A telescopic boom has nested box sections that slide on pads at their four 45° corners. This part is the lower half of one inner section; a matching upper half is welded to it at mid-height.

- Datum: the boom's axis, and this section's mouth.
- Section outside it: 214 × 344 mm clear, corner flats 177.0 mm from the axis.
- Section inside it: 146 × 276 mm, corner flats 127.3 mm from the axis.
- Pad and shim: 22.6 mm together, 32 × 160 mm, with 0.3 mm of play.
- Pads of this section: inside it 92 mm from the mouth, on M6 screws, and outside it 92 mm from the tail, on M8 screws; two screws each, 80 mm apart.
- Stop block inside each side wall: four M8 screws, 55 and 95 mm from the mouth, 22 mm above and below the axis.
- 6 mm ropes run between the flat walls, in gaps of 15 mm.
- Stroke in the outer section: 1,815 mm. Closed, the mouth stands out 200 mm. Length at most 3,150 mm.
- Bending where it leaves the outer section: 12.5 kN·m downward, with 6.5 kN·m sideways when slewing stops.
- Two a year, outdoors.

The pads and rope gaps leave room for a 184 × 314 mm box with a 4 mm wall. Its 31 mm corner cuts give facets 44 mm wide, of which 34 mm stay flat between the bends, enough for a 32 mm pad.

Split at mid-height, the box becomes two open troughs, each with four 45° bends that a press brake can reach. S355 sheet welds well along the seam. The whole box sees about 80 MPa with both moments together, less than a quarter of yield.

At 3,000 mm long it keeps 985 mm inside the outer section at full stroke. The pads are then about 800 mm apart and share a couple of some 16 kN.

The corner flats are drilled for the pad screws at mouth and tail, and for a grease nipple at each mouth pad. Each side has seven slanted windows, 38 mm high, set near mid-height where downward bending is low, though sideways bending is not, and holes near the mouth for a stop block.

The part in CadQuery (millimetres):

```python
"""Third lower shell."""

import cadquery as cq
import math


def about(half):
    return (-half, half)


def grid(us, vs):
    return [(u, v) for u in us for v in vs]


def row(start, pitch, count):
    return [start + pitch * k for k in range(count)]


EDGE_BREAK = 0.3  # on the cut edges that a hand meets; round holes are filled by screws and bosses
CLEAR = {6: 6.6, 8: 9}  # ISO 273 medium
GREASE_NIPPLE_D = 6  # thread, major diameter
SECTION_HIGH, SECTION_WIDE = 314, 184
SECTION_WALL, SECTION_CORNER = 4, 31
SECTION_LONG = 3000
MOUTH_PAD_Y = 92
TAIL_PAD_Y = SECTION_LONG - MOUTH_PAD_Y
PAD_SCREWS = about(40)
WINDOW, WINDOW_PITCH = (130, 38, 34), 300  # length, height, slant
CATCH_BOLTS = grid((55, 95), (-22,))
SIDES = (1, -1)


def section_line(out=0):
    """The lower half of the section's outline, from one seam to the other."""
    x, z = SECTION_WIDE / 2 + out, SECTION_HIGH / 2 + out
    corner = SECTION_CORNER + (2 - math.sqrt(2)) * out
    return [(x, 0), (x, corner - z), (x - corner, -z), (corner - x, -z), (-x, corner - z), (-x, 0)]


def section_body(out, radius):
    return (
        cq.Workplane("XZ")
        .polyline(section_line(out))
        .close()
        .extrude(-SECTION_LONG)
        .edges("|Y and (not >Z)")
        .fillet(radius)
    )


# Folded sheet, with its ends and seams broken
half = section_body(0, 3 * SECTION_WALL).cut(section_body(-SECTION_WALL, 2 * SECTION_WALL))
half = (
    half.faces("<Y or >Y or >Z")
    .edges("not (|X and >Z)")
    .chamfer(EDGE_BREAK)
)

# Windows through both sides
long, tall, slant = WINDOW
low = -0.14 * SECTION_HIGH - tall / 2
window = (
    cq.Workplane("YZ", origin=(-SECTION_WIDE, 0, 0))
    .polyline([(0, low), (long - slant, low), (long, low + tall), (slant, low + tall)])
    .close()
    .extrude(2 * SECTION_WIDE)
    .edges("|X")
    .fillet(8)
)
for y in row(190, WINDOW_PITCH, 7):
    half = half.cut(window.translate((0, y, 0)))
half = (
    half.edges("not |X")
    .filter(
        lambda e: MOUTH_PAD_Y < e.Center().y < TAIL_PAD_Y
        and low - 1 < e.Center().z < low + tall + 1
    )
    .chamfer(EDGE_BREAK)
)

# Pad screws, and grease nipples for the loaded pads under the mouth
for side in SIDES:
    facet = cq.Plane(
        origin=(
            side * (SECTION_WIDE - SECTION_CORNER) / 2,
            0,
            -(SECTION_HIGH - SECTION_CORNER) / 2,
        ),
        xDir=(0, 1, 0),
        normal=(side, 0, -1),
    )
    for d, ys in (
        (CLEAR[6], [MOUTH_PAD_Y + v for v in PAD_SCREWS]),
        (CLEAR[8], [TAIL_PAD_Y + v for v in PAD_SCREWS]),
        (GREASE_NIPPLE_D, [MOUTH_PAD_Y]),
    ):
        half = half.cut(
            cq.Workplane(facet)
            .pushPoints([(y, 0) for y in ys])
            .circle(d / 2)
            .extrude(8, both=True)
        )

# Catch bolts
half = half.cut(
    cq.Workplane("YZ", origin=(-SECTION_WIDE, 0, 0))
    .pushPoints(CATCH_BOLTS)
    .circle(CLEAR[8] / 2)
    .extrude(2 * SECTION_WIDE)
)

result = half
```
